- Closes the right side of a toy's spring motor. Datum: joint face y 0, x toward the tail, z up from the floor.
- Room: z 5.2 to 28.5; wheel hubs turn from y 12.3 outward.
- Three 2 mm shafts lie along y. The axle (x 77, z 12) turns and passes through. The drum's pin (93.4, 16.85) and the gear's pin (82.1, 18.9) end by y 11.1.
- The gear's pin must slide 10° upward about the drum's pin. Its gear is 12.7 mm across and reaches y 8.6, its hub y 9.1. The drum's gear is 18.7 mm across, its hub ends at y 8.1.
- The left half has four 1.8 x 3 mm pegs at (72.8, 7.7), (72.8, 25.7), (84.3, 7.7), (102.3, 25.7).
- Ribs of the base stand beside this half from y 10.4 outward and keep the halves shut. One has a 4.6 mm notch, open upward, for a pad round the drum's pin.
- A 3.6 mm spindle leaves upward at x 77, y 0; a 0.8 mm cord leaves toward the tail at about z 15.
- Loads: 35 N on the drum's pin, 35 N on the axle. 200,000 a year.

This half has to hold three shafts in line and close over them blind. ABS shrinks little and evenly, and a tub with 1 mm walls moulds with a straight pull.

A 1 mm wall is a short bearing, so pads outside carry the axle's hole on to y 12.1. That makes it 2.8 mm long, of which 2.5 mm bears behind the lead-in: 35 N over 2 x 2.5 mm is 7 MPa. The drum's pocket gets the same length with the help of a boss inside, but its funnel takes 0.6 mm and the pin can stop short of its floor. The shortest pin, 21.5 mm long in a room of 22.2 mm, may bear on only 1.3 mm behind its chamfer: 35 N over 2 x 1.3 mm is 13 MPa, still well under the 40 MPa or so at which ABS yields.

The gear's pin runs in a blind curved slot, 2.24 mm wide. Swung fully up, its gear reaches z 27.2, so the case uses the whole height between floor and deck. A plain ceiling, at 27.4, would be too tight: the drum's teeth push the gear up by the play of slot and bore, nearly 0.2 mm together, and it would rub. So the ceiling is cut 0.2 mm deeper from x 80 to 86, clear of the spindle's hole, and all the way from the joint face to y 9.3 so that it still draws. That leaves 0.2 mm of air above the pushed-up gear, and 0.8 mm of wall.

For closing, the drum's boss has a 0.6 mm funnel, and the holes for the other shafts and the pegs have smaller lead-ins. The peg holes are 0.08 mm tight and hold the halves together until the motor sits in the base, whose ribs then keep them shut. Half-openings in the joint face let spindle and cord out.

The model, in FreeCAD:

```python
"""Right case."""

import math
import FreeCAD as App
import Part
from FreeCAD import Vector

SEAM = 12  # where shell and base meet
WALL = 1.2
DECK = 29.7  # floor of the room under the dome
BELLY = 4  # the base's underside
FLOOR = BELLY + WALL
PLAY = 0.2  # of running fits in mouldings
TIGHT = 0.08  # of press fits in mouldings
MODULE = 0.5
DRUM_TEETH = 36
PINION_TEETH = 10
WHEEL_TEETH = 24
SHAFT_D = 2
WHEEL_D = 24
CASE_WALL, CASE_Y, PAD_Y, PAD_D, CASE_FRONT = 1, 10.3, 12.1, 4.4, 70.4
CASE_R, INNER_Y = (DECK - WALL - FLOOR) / 2, CASE_Y - CASE_WALL
AXLE = (77, WHEEL_D / 2)
DRUM = (93.4, FLOOR + CASE_R)
FIRST_CENTRES = MODULE * (DRUM_TEETH + PINION_TEETH) / 2
SECOND_CENTRES = MODULE * (WHEEL_TEETH + PINION_TEETH) / 2 + 0.1  # tooth force and the toy's weight close it by the play of the bores
SPAN = math.dist(AXLE, DRUM)
IDLER_ANGLE = 180 + math.degrees(math.atan2(DRUM[1] - AXLE[1], DRUM[0] - AXLE[0])
                                 - math.acos((SPAN ** 2 + FIRST_CENTRES ** 2 - SECOND_CENTRES ** 2) / (2 * SPAN * FIRST_CENTRES)))
CLUTCH_SWING = 10  # degrees about the drum: 2 mm along the slots lifts the compound gear out of mesh
PIN_ROOM = 22.2
LEAD_IN, PIN_BOSS_D, PIN_BOSS_H = 0.3, 5.4, 1  # at the case's holes; the drum's pin finds the right half by a funnel in a boss
CASE_PEGS, CASE_PEG_D, CASE_PEG_L = ((72.8, 7.7), (72.8, 25.7), (84.3, 7.7), (102.3, 25.7)), 1.8, 3
CASE_TOP = DECK - WALL
SHANK_D = (3, 3.6)
RELIEF_X, RELIEF = (80, 86), 0.2  # in the ceiling: play lifts the raised compound gear by nearly as much


def taper(length, draft=0.6):
    """How far a drafted wall leans over a length."""
    return length * math.tan(math.radians(draft))


def loft(*wires):
    return Part.makeLoft(list(wires), True, True)


def case_outline(y, inset=0.0):
    r, corner = CASE_R - inset, 2.4 - inset
    x0, z0, z1 = CASE_FRONT + inset, DRUM[1] - r, DRUM[1] + r
    xc = x0 + corner
    k = corner * (1 - math.sqrt(0.5))

    def at(x, z):
        return Vector(x, y, z)

    return Part.Wire([g.toShape() for g in (
        Part.Arc(at(DRUM[0], z0), at(DRUM[0] + r, DRUM[1]), at(DRUM[0], z1)),
        Part.LineSegment(at(DRUM[0], z1), at(xc, z1)),
        Part.Arc(at(xc, z1), at(x0 + k, z1 - k), at(x0, z1 - corner)),
        Part.LineSegment(at(x0, z1 - corner), at(x0, z0 + corner)),
        Part.Arc(at(x0, z0 + corner), at(x0 + k, z0 + k), at(xc, z0)),
        Part.LineSegment(at(xc, z0), at(DRUM[0], z0)),
    )])


def relief_outline(y, inset=0.0):
    x0, x1 = RELIEF_X[0] + inset, RELIEF_X[1] - inset
    top = CASE_TOP - CASE_WALL + RELIEF
    z0, z1 = top - 2 + inset, top - inset
    return Part.makePolygon([Vector(x0, y, z0), Vector(x1, y, z0), Vector(x1, y, z1), Vector(x0, y, z1), Vector(x0, y, z0)])


def clutch_slot(y, width):
    """The arc about the drum along which the compound gear's pin slides; its lower end stops the pin at the depth of mesh."""
    first = PLAY / 2 / FIRST_CENTRES
    a0 = math.radians(IDLER_ANGLE) - first
    a1 = math.radians(IDLER_ANGLE - CLUTCH_SWING)
    mid = (a0 + a1) / 2
    w = width / 2
    inner, outer = FIRST_CENTRES - w, FIRST_CENTRES + w

    def at(r, a, along=0.0):
        return Vector(DRUM[0] + r * math.cos(a) - along * math.sin(a), y,
                      DRUM[1] + r * math.sin(a) + along * math.cos(a))

    return Part.Wire([g.toShape() for g in (
        Part.Arc(at(outer, a0), at(outer, mid), at(outer, a1)),
        Part.Arc(at(outer, a1), at(FIRST_CENTRES, a1, -w), at(inner, a1)),
        Part.Arc(at(inner, a1), at(inner, mid), at(inner, a0)),
        Part.Arc(at(inner, a0), at(FIRST_CENTRES, a0, w), at(outer, a0)),
    )])


def crossbar(x, z, y0, y1, d, draft=0.6):
    """A round that lies along y, d across at y0, widening with draft toward y1."""
    length = abs(y1 - y0)
    base, way = Vector(x, y0, z), Vector(0, 1 if y1 > y0 else -1, 0)
    if draft:
        return Part.makeCone(d / 2, d / 2 + taper(length, draft), length, base, way)
    return Part.makeCylinder(d / 2, length, base, way)


def lead_in(at, y, d, depth=LEAD_IN):
    """The lead-in of a hole that lies along y."""
    return Part.makeCone(d / 2 + depth, d / 2, depth, Vector(at[0], y, at[1]), Vector(0, 1, 0))


def cord_window(length, y1=2.8):
    """The cord's way out through the back of the case."""
    return Part.makeBox(length, y1 + 2.8, DRUM[1] + 2 - (SEAM + 1), Vector(DRUM[0] + 8, -2.8, SEAM + 1))


def case_half(room):
    """The tub, its pads and the holes for all shafts."""
    bore = SHAFT_D + PLAY
    p = loft(case_outline(0), case_outline(CASE_Y, taper(CASE_Y)))
    p = p.cut(room)
    for x, z in CASE_PEGS[:3]:
        p = p.fuse(crossbar(x, z, 0, CASE_Y - 0.2, 3.7))
    p = p.fuse(crossbar(*CASE_PEGS[3], 5, 0, 3.8))
    for at in (AXLE, DRUM):
        p = p.fuse(crossbar(*at, PAD_Y, CASE_Y, PAD_D))
    p = p.fuse(Part.Face(clutch_slot(CASE_Y, PAD_D)).extrude(Vector(0, PAD_Y - CASE_Y, 0)))
    p = p.removeSplitter()
    p = p.cut(crossbar(*AXLE, 8, PAD_Y, bore, 0))
    p = p.cut(crossbar(*DRUM, PIN_ROOM / 2, 8, SHAFT_D + 0.1))
    depth = PIN_ROOM / 2 - INNER_Y
    p = p.cut(loft(clutch_slot(INNER_Y, bore + 0.04), clutch_slot(PIN_ROOM / 2, bore + 0.04 - 2 * taper(depth))))
    p = p.cut(loft(*(clutch_slot(INNER_Y + deep, bore + 2 * (LEAD_IN - deep)) for deep in (0, LEAD_IN))))
    p = p.cut(lead_in(AXLE, INNER_Y, bore))
    shank_z = CASE_TOP - CASE_WALL - 0.1
    p = p.cut(Part.makeCylinder((SHANK_D[1] + PLAY) / 2, DECK - shank_z, Vector(AXLE[0], 0, shank_z)))
    return p.cut(cord_window(6))


boss = INNER_Y - PIN_BOSS_H
room = loft(case_outline(0, CASE_WALL), case_outline(INNER_Y, CASE_WALL + taper(INNER_Y)))
room = room.fuse(loft(relief_outline(0), relief_outline(INNER_Y, taper(INNER_Y)))).removeSplitter()
room = room.cut(crossbar(*DRUM, boss, INNER_Y, PIN_BOSS_D))

p = case_half(room)
for x, z in CASE_PEGS:
    p = p.cut(crossbar(x, z, 0, CASE_PEG_L + 0.6, CASE_PEG_D - TIGHT, 0))
p = p.cut(lead_in(DRUM, boss, SHAFT_D + 0.1, 2 * LEAD_IN))
for at in CASE_PEGS:
    p = p.cut(lead_in(at, 0, CASE_PEG_D - TIGHT))

result = p.removeSplitter()
Part.show(result)
```
